This axle carries both driven wheels of a small indoor toy and the bevel gear that turns them. Positions are along the axle from the middle of its housing.

- Gear: plastic, 1.9 mm bore, from 3.5 to 6.5.
- Wheels: plastic, 1.9 mm bore, from 6.5 to 10.8 and from −6.35 to −10.65 at their hubs. The tyres touch the floor about 8 mm from the middle.
- All three are pressed on from the ends. They must find these places without gauges and not slip at 47 mN m.
- Bearings: 2.1 mm plastic grooves outside the wheels, from 10.9 to the closed ends at ±13.8.
- At worst the toy is squeezed to the floor with 70 N on the two wheels.
- Damp hands and floors; no rust.
- 100,000 a year.

The pressed parts need stops, so the axle isn't plain wire. It is 2 mm at the ends and 3 mm between −6.35 and 3.5. One wheel goes home against the left shoulder and the gear against the right one, and the second wheel then stops on the gear's back. The press needs no gauges.

At 27 mm long it has 0.3 mm free at each closed end. Under the squeeze each wheel takes 35 N, up to 4.35 mm from the middle of its bearing. That is 152 N mm, or 194 MPa in the 2 mm section, which cold-worked C10C stands.

At this volume I cold-form the axle from 3 mm wire and extrude its ends down to 2 mm in closed dies. That takes 56% off their area, which this steel allows, and a last blow squares the shoulders. Heading the collar up from 2 mm wire would gather 22 mm of it, 11 diameters, and the wire would buckle. Turning would start from 3 mm bar and cut most of the ends away. Knurls under gear and wheels then bite into the 1.9 mm bores and carry the torque, while the bearing ends stay smooth. Nickel plating keeps rust off. Chamfered ends lead the parts on.

CAD program (build123d, mm):

```python
"""Drive axle, along z from its left end, which lies at -13.5 from the middle of the housing."""

import math
from build123d import *

def polar(radius, degrees):
    return radius * math.cos(math.radians(degrees)), radius * math.sin(math.radians(degrees))


PLAY = 0.15  # between mouldings that sit in each other
PIN_D = 2
COLLAR_D = 3  # the middle of the axle: the gear and one wheel are pressed home against its shoulders
MITRE_FACE, MITRE_BACK = 3.5, 6.5  # the bevel gear's two ends, from the middle of the housing
WHEEL_X = (MITRE_BACK, PLAY - MITRE_BACK)  # inner faces: one on the mitre gear's back, one on the axle's shoulder
AXLE_L = 27


def turned(points, axis=Axis.Z, start=50):
    """A solid of revolution from (radius, height) points; three numbers give a point in the middle of an arc."""
    plane = Plane(axis.position, z_dir=axis.direction)
    spots, edges, k = [plane.from_local_coords((*polar(p[0], start), p[1])) for p in (*points, points[0])], [], 0
    while k < len(points):
        arc = k + 1 < len(points) and len(points[k + 1]) == 3
        edges.append(Edge.make_three_point_arc(*spots[k:k + 3]) if arc else Edge.make_line(*spots[k:k + 2]))
        k += 1 + arc
    return Solid.revolve(Face(Wire(edges)), 360, axis)


def stepped_outline(length, collar):
    """Radius and height round a shaft that is COLLAR_D thick between two shoulders."""
    r, big, edge, (low, high) = PIN_D / 2, COLLAR_D / 2, 0.2, collar
    return [(0, 0), (r - edge, 0), (r, edge), (r, low), (big - edge / 2, low), (big, low + edge / 2), (big, high - edge / 2), (big - edge / 2, high), (r, high),
            (r, length - edge), (r - edge, length), (0, length)]


AXLE_COLLAR = (AXLE_L / 2 + WHEEL_X[1], AXLE_L / 2 + MITRE_FACE)

# Knurled under the wheels and the mitre gear; drawn plain
with BuildPart() as axle:
    add(turned(stepped_outline(AXLE_L, AXLE_COLLAR)))

result = axle.part
```
